A loose flapper hangs in a pool cleaner's valve chamber, and this piece keeps it from falling out while 76 to 95 L/min flow past. Measure from the flapper's pivot, down the chamber's middle line. The flapper's end, 44 mm thick, sweeps a radius of 87 mm; its faces lean 12.5° to either side of its own middle, between seats at 21°. At 101 mm the chamber is 55 mm wide and 85 mm long, with a round front wall of 49.5 mm radius, and a window in each flank has its sill there, 30 to 40 mm ahead of the middle. Ledges front and rear lie 2.8 mm above the sills; the rear one ends a groove 20 mm wide and 1.6 mm deep. The middle line runs down and forward at 48° to the floor. The piece goes in from below, 19.5° steeper than that line, and a foot pad with a 66 mm hole then covers the rim of the mouth, 116.5 mm vertically below the pivot; the hole's centre lies 75 mm ahead of the pivot. It must pass a 20 mm ball on either beat, help the flapper start, and come out by hand. Make 40,000 a year.

The owner takes this piece out to clear a jam, so it snaps in, and acetal suits a spring that is used again and again. It is injection moulded along its way in.

The plate is 2.5 mm thick and has 0.3 mm under the ledges. Two rails rise from it, cut to a radius of 87.9 mm, and keep the flapper in its groove. The opening is 34 x 52.5 mm and lies 1.25 mm to the rear of the middle: the uneven flow starts the beat.

A finger along each flank, 3 mm wide, carries a catch of 1.2 x 3 mm; one of 4 mm would also hook on the round front wall. Bent by 1.2 mm over 22.1 mm, its root strains by 1.5 x 3 x 1.2 / 22.1² = 1.1%. On the way in, each flank leans in by 1 mm and does most of the bending, so a short slope on top of the catch is enough. Beams below deepen the edges and end in two legs that stand on the foot pad and carry the rear. A tab in the rear groove allows one way in only, and a skirt at the front steadies the plate against the round wall.

A pull brings the piece out. It wouldn't free catches that are square below, and a fingertip can't press them 2.5 mm deep through windows 5.5 mm high. So the underside of each catch slopes up at 45° to its tip. The slope starts 0.1 mm inside the plate's edge: if it started at the flank, a flat would hook on the sill whenever the plate lies to one side in its play of 0.25 mm. Without suction the front therefore rests some 0.3 mm below the sills. A finger bent by 1.2 mm pushes back with 3 x 2700 x 9.5 x 1.2 / 22.1³ = 8.6 N, so at a friction of 0.3 a pull of 2 x 8.6 x 1.3 / 0.7 = 32 N frees both. The skirt is no grip for that, as it lies 0.25 mm off the front wall and fingers can't get behind it. With the flapper swung to the rear, a finger goes through the opening, hooks over its front edge and pulls there.

The part in OpenSCAD (millimetres):

```openscad
// Baffle.
// The plate that keeps the flapper in. The flapper's pivot is the origin, and the plate goes in along +z, 19.5° off the chamber's middle line

$fn = 360;

FIT = 0.25;                     // play of moulded pieces that move
SLOPE = 48;
APEX = [0, 75, 127];
WALL = 2.5;
SEAT_ANGLE = 21;                // each seat to the chamber's middle line
GROOVE_R = 3.5;                 // the groove in which the flapper rocks
CHAMBER_HALF = 26;
FLANK_DRAFT = 1;
CORE_SLOPE = 67.5;              // the chamber's core leaves through the mouth this way
NOSE_R = 52;
NOSE_SLOPE = 66;
NOSE_Y = -52;
FLANGE_Z = 21.5;
FLANGE_T = 3.8;
FOOT_Z = 10.5;
JOINT_S = -95.5;                // the upper edge of the windows in the flanks
LATCH_B = [-40, -30];
LATCH_S = [-101, JOINT_S];
FLAPPER_R = 87;
BAFFLE_S = LATCH_S[0] - 0.05;   // its underside is level with the windows' sills
BAFFLE_T = 2.5;
ORIFICE_W = 34;
ORIFICE_B = [-25, 27.5];        // a little to the rear, to start the flapper; either throat passes a 20 mm ball
RAIL_X = 19.5;
RAIL_T = 2.2;
RAIL_B = [-33, 45];
RAIL_GAP = 0.9;
SKIRT_L = 28;
SKIRT_W = 36;
SKIRT_T = 2.2;
SKIRT_B = [-52, -32];
FINGER_W = 3;
FINGER_SLIT = 2;
FINGER_ROOT_B = -10;
CATCH = 1.2;
CATCH_L = 3;                    // the catch ends short of the round front wall
BEAM_T = 2.1;
BEAM_H = 5;
BEAM_B = [-34, 40];
LEG_B = 29;
LEDGE_HALF = 10;
TAB_H = 1.6;
FAR = 220;                      // beyond the body
WIDE = 35;                      // beyond its flanks

LEAN = SLOPE - CORE_SLOPE;      // the stem's tilt about x, seen along the core

// Height along the core at that offset and station
function core_z(b, s) = b * sin(LEAN) + s * cos(LEAN);

// Half the chamber's width at that offset and station
function flank_x(b, s) = CHAMBER_HALF - core_z(b, s) * tan(FLANK_DRAFT);

flank = flank_x(LATCH_B[1], BAFFLE_S);
finger = flank - FIT - FINGER_W;

// From the cleaner's upright frame to the baffle's
module to_core() {
    rotate([90 - CORE_SLOPE, 0, 0]) translate(-APEX) children();
}

module on_stem() {
    rotate([LEAN, 0, 0]) children();
}

// The baffle's underside; y is the offset
module on_baffle() {
    on_stem() translate([0, 0, BAFFLE_S]) children();
}

// Extrudes a side view, drawn in (offset, station), across the cleaner
module from_side() {
    on_stem() rotate([90, 0, 90])
        linear_extrude(height = 2 * WIDE, center = true) children();
}

module both_sides() {
    children();
    mirror([1, 0, 0]) children();
}

module above() {
    translate([-FAR, -FAR, 0]) cube(2 * FAR);
}

// Side view of the valve chamber: two seats that meet at the groove
module vee(radius, length = FAR) {
    root = radius * [cos(SEAT_ANGLE), sin(SEAT_ANGLE)];
    end = root + length * [sin(SEAT_ANGLE), -cos(SEAT_ANGLE)];
    polygon([root, end, [-end[0], end[1]], [-root[0], root[1]]]);
}

// The room between two flanks, which open toward the mouth
module between_flanks(half) {
    top = half - 20 * tan(FLANK_DRAFT);
    bottom = half + FAR * tan(FLANK_DRAFT);
    rotate([90, 0, 0]) linear_extrude(height = 2 * FAR, center = true)
        polygon([[-top, 20], [-bottom, -FAR], [bottom, -FAR], [top, 20]]);
}

// The room behind the round nose wall, or behind a face so far inside it
module behind_nose(inset) {
    radius = NOSE_R - inset;
    to_core() translate([0, NOSE_Y, FLANGE_Z + FLANGE_T]) rotate([NOSE_SLOPE - 90, 0, 0])
        linear_extrude(height = 2 * FAR, center = true) {
            translate([0, NOSE_R]) circle(radius);
            translate([-radius, NOSE_R]) square([2 * radius, FAR - NOSE_R]);
        }
}

// The valve chamber and its mouth, carried on below the floor
module chamber(inset = 0) {
    intersection() {
        from_side() vee(GROOVE_R - inset);
        between_flanks(CHAMBER_HALF - inset);
        behind_nose(WALL + inset);
    }
}

// A prism along the baffle's way in, whose outline (x, offset) lies on the baffle's underside.
// It narrows upward by the taper on every side
module along_core(x, b, low, high, taper) {
    middle = (b[0] + b[1]) / 2;
    size = [x[1] - x[0], (b[1] - b[0]) * cos(LEAN)];
    bottom = size + 2 * low * tan(taper) * [1, 1];
    top = size - 2 * high * tan(taper) * [1, 1];
    translate([(x[0] + x[1]) / 2,
               middle * cos(LEAN) - BAFFLE_S * sin(LEAN),
               core_z(middle, BAFFLE_S) - low])
        linear_extrude(height = low + high, slices = 1,
                       scale = [top[0] / bottom[0], top[1] / bottom[1]])
            square(bottom, center = true);
}

// The baffle's tab, smaller by the inset than the groove in the rear wall
module baffle_keyway(inset) {
    wall = GROOVE_R / cos(SEAT_ANGLE) - BAFFLE_S * tan(SEAT_ANGLE);
    along_core([inset - LEDGE_HALF, LEDGE_HALF - inset], [wall - 8, wall + TAB_H - inset],
               45, 10, SLOPE + SEAT_ANGLE - CORE_SLOPE);
}

module plate() {
    on_baffle() translate([-WIDE, -FAR / 2, 0]) cube([2 * WIDE, FAR, BAFFLE_T]);
}

// Two rails follow the flapper's end
module rails() {
    difference() {
        intersection() {
            both_sides()
                along_core([RAIL_X - RAIL_T / 2, RAIL_X + RAIL_T / 2], RAIL_B, 30, 40, 0.6);
            on_baffle() translate([0, 0, 1]) above();
        }
        rotate([0, 90, 0]) cylinder(r = FLAPPER_R + RAIL_GAP, h = 80, center = true);
    }
}

// A skirt lies against the nose, and steadies the plate
module skirt() {
    difference() {
        along_core([-SKIRT_W / 2, SKIRT_W / 2], SKIRT_B, SKIRT_L, 10, -1);
        on_baffle() translate([0, 0, 1]) above();
        behind_nose(WALL + FIT + SKIRT_T);
    }
}

// A beam under each edge deepens the finger, and ends in a leg that stands on the foot pad and carries the rear
module beam() {
    middle = finger + FINGER_W / 2;
    under = BAFFLE_S - BEAM_H;
    intersection() {
        from_side() polygon([
            [BEAM_B[0], BAFFLE_S + 1],
            [BEAM_B[0] + BEAM_H / 2, under],
            [LEG_B, under],
            [LEG_B + 30 * tan(SEAT_ANGLE + 3), under - 30],
            [BEAM_B[1] + 30 * tan(SEAT_ANGLE - 4), under - 30],
            [BEAM_B[1], BAFFLE_S + 1]
        ]);
        along_core([middle - BEAM_T / 2, middle + BEAM_T / 2], [BEAM_B[0] - 5, BEAM_B[1] + 5],
                   50, 20, -0.55);
        to_core() translate([0, 0, FOOT_Z]) above();
    }
}

module catch() {
    // Its underside rises at 45° from just inside the plate's edge, so that a pull frees it
    start = flank - FIT - 0.1;
    intersection() {
        on_baffle() rotate([90, 0, 0]) linear_extrude(height = 120, center = true)
            polygon([
                [flank - 1.5, 0],
                [start, 0],
                [flank + CATCH, flank + CATCH - start],
                [flank - FIT - 0.2, BAFFLE_T],
                [flank - 1.5, BAFFLE_T]
            ]);
        along_core([flank - 3, flank + 3], [LATCH_B[1] - 0.6 - CATCH_L, LATCH_B[1] - 0.6], 5, 8, 1);
    }
}

module baffle() {
    difference() {
        union() {
            intersection() {
                union() {
                    plate();
                    rails();
                    skirt();
                }
                chamber(FIT);
            }
            // A tab runs in the rear wall's groove, so that the plate goes in one way only
            intersection() {
                baffle_keyway(FIT);
                plate();
            }
        }
        along_core([-ORIFICE_W / 2, ORIFICE_W / 2], ORIFICE_B, 14, 14, -1);
        // A spring finger along each flank, with a catch for the window
        both_sides()
            along_core([finger - FINGER_SLIT, finger], [-50, FINGER_ROOT_B], 14, 14, -1);
    }
    both_sides() {
        beam();
        catch();
    }
}

baffle();
```
